Please design the rear edge member of a field robot's welded roof frame; we build 12 a year. The frame is 2,200 mm wide outside. At each end the member meets a 40 mm square side rail at a right angle, flush above and below.

Measure from its middle. Each of two rear legs hangs below it on two M8 bolts, 158 mm apart on the centreline. The farmer slides the legs, so the bolts must be able to stand anywhere from 667 to 1,045 mm out on each side, and must stop there. They screw into a steel bar 32 mm wide, which slides inside and must not turn. Each leg pushes up with as much as 640 N.

On top, M5 screws hold solar module clamps at ±580 mm, 13 mm in from the rear face. Two more M5 screws at ±100 mm, 25 mm in, stop the modules from sliding. It stands outdoors.

The side rails fix the outside at 40 × 40 mm, so the wall is the free choice. I take 6061-T6 tube with a 3 mm wall, which welds well and needs only sawing, drilling and slotting. The 34 mm bore guides the 32 mm nut bar and keeps it from turning.

The ends are mitred at 45°, which closes the tube at the corners.

Each leg gets one slot in the underside, 9 mm wide, with end centres at 667.5 and 1,044.5 mm. An M8 bolt then stops against the slot's end exactly at its limit.

The worst bending comes with the legs set inward: 640 N, 334 mm from the side rail, gives 214 N m. The slotted section has a modulus of about 4.35 cm³, so it sees 49 MPa.

The top has four 7 mm holes, countersunk to 9, for M5 rivet nuts, because a 3 mm wall is too thin for a lasting M5 thread.

The model, in build123d:

```python
"""Rear rail. The origin is the middle of the tube; +y is to the rear and +z is up."""

from collections import namedtuple
from functools import cache
from build123d import *

WIDTH, LENGTH = 2200, 1700
RAIL, RAIL_CORNER = 40, 2
HEAVY_WALL = 3
EDGE_Y = (LENGTH - RAIL) / 2
SLOT_W = 9
TRACK_MIN, TRACK_MAX = 1650, 2090  # rows 350 to 700 apart
PITCH = {3: 0.5, 4: 0.7, 5: 0.8, 6: 1, 8: 1.25, 10: 1.5}
RIVET_NUT = {5: (7, 9, 0, 12), 6: (9, 13, 1.5, 15.5)}  # hole, head, head height, length; the M5 is countersunk
MODULE_L = 1640
MODULE_X = 580
CLAMP_REACH = 17
MODULE_STOP = (100, MODULE_L / 2 + 5)  # one screw head for each module stops it from sliding
LEG_INSET = 30
INNER_TAB = 188
TAB_PITCH = INNER_TAB - LEG_INSET
REAR_TRACK = 1908
LOW = (Align.CENTER, Align.CENTER, Align.MIN)
Bore = namedtuple("Bore", "at along d depth tap sink fine", defaults=(0, 0, 0))  # tap: length of the thread, whose size is d; sink: diameter of the countersink; fine: a pitch that isn't coarse
Section = namedtuple("Section", "w h wall corner")


def core_of(bore):
    return round(bore.d - (bore.fine or PITCH[bore.d]), 1) if bore.tap else bore.d


def drill(bores):
    """Drilled and tapped holes with their 118 degree points."""
    for b in bores:
        core = core_of(b)
        with Locations(Plane(b.at, z_dir=b.along)):
            Cylinder(core / 2, b.depth, align=LOW, mode=Mode.SUBTRACT)
            if b.tap:
                Cylinder(b.d / 2, b.tap, align=LOW, mode=Mode.SUBTRACT)
            if b.sink:
                Cone(b.sink / 2, 0, b.sink / 2, align=LOW, mode=Mode.SUBTRACT)
            with Locations((0, 0, b.depth)):
                Cone(core / 2, 0, 0.3 * core, align=LOW, mode=Mode.SUBTRACT)


def outline(points, holes=(), corner=0):
    """A flat polygon with round holes (x, y, d)."""
    with BuildSketch() as sketch:
        with BuildLine():
            Polyline(*points, close=True)
        make_face()
        if corner:
            fillet(sketch.vertices(), corner)
        for x, y, d in holes:
            with Locations((x, y)):
                Circle(d / 2, mode=Mode.SUBTRACT)
    return sketch.sketch


def box_section(section):
    with BuildSketch(Plane.YZ) as sketch:
        RectangleRounded(section.w, section.h, section.corner)
        Rectangle(section.w - 2 * section.wall, section.h - 2 * section.wall, mode=Mode.SUBTRACT)
    return sketch.sketch


HEAVY_RAIL = Section(RAIL, RAIL, HEAVY_WALL, RAIL_CORNER)


def nut_holes(spots, size, face):
    """Holes for rivet nuts in a rail's top (1) or underside (-1)."""
    hole, head, high, _ = RIVET_NUT[size]
    return [Bore((x, y, face * RAIL / 2), (0, 0, -face), hole, 6, sink=0 if high else head) for x, y in spots]


def travel(track):
    return (TRACK_MIN - track) / 2, (TRACK_MAX - track) / 2


def slot_ends(leg_x, track):
    """Centres of the ends of a row-setting slot: the M8 bolts stop against them."""
    play = (SLOT_W - 8) / 2
    inward, outward = travel(track)
    return leg_x - TAB_PITCH + inward + play, leg_x + outward - play


REAR_SLOT = slot_ends(REAR_TRACK / 2, REAR_TRACK)
END_RAIL_HOLES = nut_holes([(s * MODULE_X, MODULE_L / 2 + CLAMP_REACH - EDGE_Y) for s in (-1, 1)], 5, 1)
REAR_RAIL_HOLES = END_RAIL_HOLES + nut_holes([(s * MODULE_STOP[0], MODULE_STOP[1] - EDGE_Y) for s in (-1, 1)], 5, 1)


def mitre(length):
    extrude(outline([(-length / 2 - RAIL / 2, RAIL), (-length / 2 + 1.5 * RAIL, -RAIL), (length / 2 - 1.5 * RAIL, -RAIL), (length / 2 + RAIL / 2, RAIL)]), RAIL, both=True, mode=Mode.INTERSECT)


def row_slots(ends):
    with Locations(*[(s * sum(ends) / 2, 0, -RAIL / 2) for s in (-1, 1)]):
        add(Solid.extrude(Face(Wire.make_polygon([(x * (ends[1] - ends[0]) / 2, y * SLOT_W / 2) for x, y in ((-1, -1), (1, -1), (1, 1), (-1, 1))])), (0, 0, HEAVY_WALL)), mode=Mode.SUBTRACT)
    with Locations(*[(s * x, 0, -RAIL / 2) for s in (-1, 1) for x in ends]):
        Cylinder(SLOT_W / 2, HEAVY_WALL, align=LOW, mode=Mode.SUBTRACT)


@cache
def make_rear_rail():
    with BuildPart() as rail:
        extrude(box_section(HEAVY_RAIL), WIDTH / 2, both=True)
        mitre(WIDTH)
        drill(REAR_RAIL_HOLES)
        row_slots(REAR_SLOT)
    return rail.part


result = make_rear_rail()
```
